A drop-down door on a laboratory instrument must stay wherever the user lets go of it. Springs balance its weight to within 250 N mm; design the friction element that holds the rest, with a drag of about 380 N mm through the full 90 degrees.

Measure from the hinge axis with the door shut: x along it from the door's middle, y rearward, z up. The shaft is fixed, greased and 5.95 mm in diameter. The door turns round it and has a steel backing, whose front face lies at y 5 from z 7 upward. Balance springs leave x ±13 free. The door's skin is at y -5.5, and a wall inside the door at z 22.3.

The user pulls 225 mm from the axis, and the whole door may take 20 N at most. Yearly need: 600.

The drag has to beat 250 N mm without being felt much at the hand: 380 / 225 = 1.7 N. A spring band curled round the fixed shaft gives this in one piece and takes up its own wear.

The band is 301 spring steel, 0.6 mm thick, laser-cut and formed. At 24 mm wide it uses nearly all the room between the balance springs, which spreads the pressure on the shaft. It wraps 290 degrees. The 70 degrees left open let it widen as the shaft is pushed through, which a closed ring could not do. The curl is shown as fitted, 5.95 mm inside; it must be formed slightly tighter to grip. The drag is an estimate, still to be tested.

From the curl the band runs off at a tangent, leaning 10 degrees, until it meets the backing. One gentle bend then lays it flat there, up to z 19, where two 3.4 mm holes take M3 screws.

CAD program (OpenSCAD, mm):

```openscad
// Door brake. A greased band that grips the fixed shaft with 380 N mm, so that the door stays where it is let go.

$fn = 96;
eps = 0.01;

CLEAR3 = 3.4;
STOUT = 3;
DOOR_T = 16;
BACKING_Y = DOOR_T - STOUT;
HINGE_Y = 8;
SHAFT = 6;
SHAFT_R = (SHAFT - 0.05) / 2;
BRAKE_T = 0.6;
BRAKE_W = 24;
BRAKE_H = 19;
BRAKE_WRAP = 290;
BRAKE_LEAN = 10;
BRAKE_LIP = 1;

BRAKE_BOLTS = [for (x = [-6, 6]) [x, BACKING_Y - HINGE_Y - BRAKE_T, BRAKE_H - 5]];

function polar(radius, angle) = radius * [cos(angle), sin(angle)];

// Points of an arc, each with the angle of its normal.
function arc(centre, radius, from, to, steps) =
    [for (i = [0:steps])
        let (a = from + (to - from) * i / steps)
        [centre + polar(radius, a), a]];

// Strip of thickness t along a line of points with their normals.
module trace(path, t) {
    polygon(concat(
        [for (p = path) p[0] + polar(t / 2, p[1])],
        [for (i = [len(path) - 1:-1:0]) path[i][0] - polar(t / 2, path[i][1])]
    ));
}

// Holes that go in from the -y side.
module drill(places, d, depth) {
    for (p = places)
        translate(p)
            rotate([90, 0, 0])
                translate([0, 0, -depth - eps])
                    cylinder(d = d, h = depth + 2 * eps);
}

r = SHAFT_R + BRAKE_T / 2;
back = BACKING_Y - HINGE_Y - BRAKE_T / 2;
start = polar(r, -BRAKE_LEAN);
knee = start[1] + (back - start[0]) / tan(BRAKE_LEAN);

// The bend has an inside radius of 4 t.
bend_r = 4.5 * BRAKE_T;
bend_centre = [back - bend_r, knee + bend_r * tan(BRAKE_LEAN / 2)];

curl_end = 360 - BRAKE_LEAN - BRAKE_WRAP;
lip = polar(r, curl_end) + polar(BRAKE_LIP, curl_end - 90);

module brake() {
    difference() {
        rotate([90, 0, 90])
            linear_extrude(height = BRAKE_W, center = true)
                trace(concat(
                    [[lip, curl_end]],
                    arc([0, 0], r, curl_end, 360 - BRAKE_LEAN, 116),
                    arc(bend_centre, bend_r, -BRAKE_LEAN, 0, 6),
                    [[[back, BRAKE_H], 0]]
                ), BRAKE_T);
        drill(BRAKE_BOLTS, CLEAR3, BRAKE_T);
    }
}

brake();
```
